- One of six backward-curved blades in a fan wheel that moves 4,500 m³/h.
- Needed: 18,000 a year.
- Datum: the wheel's axis and the back disc's inner face.
- One long edge is fixed to that flat face.
- The other is fixed to the shroud's inner face: 118 mm from the disc at radius 124, then a 35 mm curve running into a 10° cone, 100 mm from the disc at radius 177.5.
- The tips turn on a 355 mm circle. The leading edges stay outside the 232 mm inlet eye.
- Exit angle between 20 and 30° to the rim.
- Speed 3,230 rpm; the blade's own centrifugal load governs.

At 18,000 a year a blanking tool pays, and a blade with a single curvature needs only one rolling pass afterwards. So the convex face is one arc of 195 mm radius, about 121 mm long.

That arc leaves the rim at 28°. At radius 124 it stands at 22°. The air there moves inward-to-outward at 1.25 / (2π x 0.124 x 0.118) = 14 m/s against a blade speed of 42, an angle of 18°, so it meets the blade nearly edge on.

Thickness is 3 mm in aluminium 5083, which welds well and keeps the spinning mass low. Taken as a flat strip held at both welds, the blade bends under its own spin to about 80 MPa. This stress goes up as the sheet gets thinner: 2 mm would give 120 MPa, near the soft alloy's yield.

The free edge follows the shroud's contour over its whole thickness. It is turned with the blades already standing on the disc, so the weld gap stays even.

The model, in CadQuery:

```python
"""Impeller blade.

The origin is the centre of the blade's curve, on the back disc's inner face.
The wheel's axis runs along z at x = -92, and the shroud lies toward -z.
"""

from math import acos, cos, degrees, radians, sin, tan
import cadquery as cq

WHEEL_T = 3
DISC_Z = 192
SHROUD_Z, SHROUD_R = 45, 197
EYE_R, EYE_H, EYE_BEND, SHROUD_CONE = 116, 36, 35, 10
BLADE_R = 195
BLADE_CENTRE = 92
INLET_R = 124
TIP_R = 177.5
SHROUD_H = EYE_H + (SHROUD_R - EYE_R) * tan(radians(SHROUD_CONE))
BEND_L = EYE_BEND * tan(radians((90 - SHROUD_CONE) / 2))  # from the eye's corner to each end of its bend


def blade_angle(r):
    """The angle round the blade's own centre at which its convex face is r from the fan's axis."""
    return degrees(acos((r * r - BLADE_R ** 2 - BLADE_CENTRE ** 2) / (2 * BLADE_R * BLADE_CENTRE)))


tip, nose = blade_angle(TIP_R), blade_angle(INLET_R)
blade_h = DISC_Z - SHROUD_Z - 1
blade = (
    cq.Workplane("XZ")
    .moveTo(BLADE_R - WHEEL_T, -blade_h)
    .rect(WHEEL_T, blade_h, centered=False)
    .revolve(nose - tip, (0, 0, 0), (0, 1, 0))
    .rotate((0, 0, 0), (0, 0, 1), tip)
)
shroud = (
    cq.Workplane("XZ", origin=(-BLADE_CENTRE, 0, SHROUD_Z - DISC_Z))  # the whole edge lies on the shroud
    .moveTo(EYE_R, 0)
    .lineTo(EYE_R, EYE_H - BEND_L)
    .tangentArcPoint(
        (EYE_R + BEND_L * cos(radians(SHROUD_CONE)), EYE_H + BEND_L * sin(radians(SHROUD_CONE))),
        relative=False,
    )
    .lineTo(SHROUD_R, SHROUD_H)
    .lineTo(SHROUD_R, 0)
    .close()
    .revolve(360, (0, 0, 0), (0, 1, 0))
)

result = blade.cut(shroud)
```
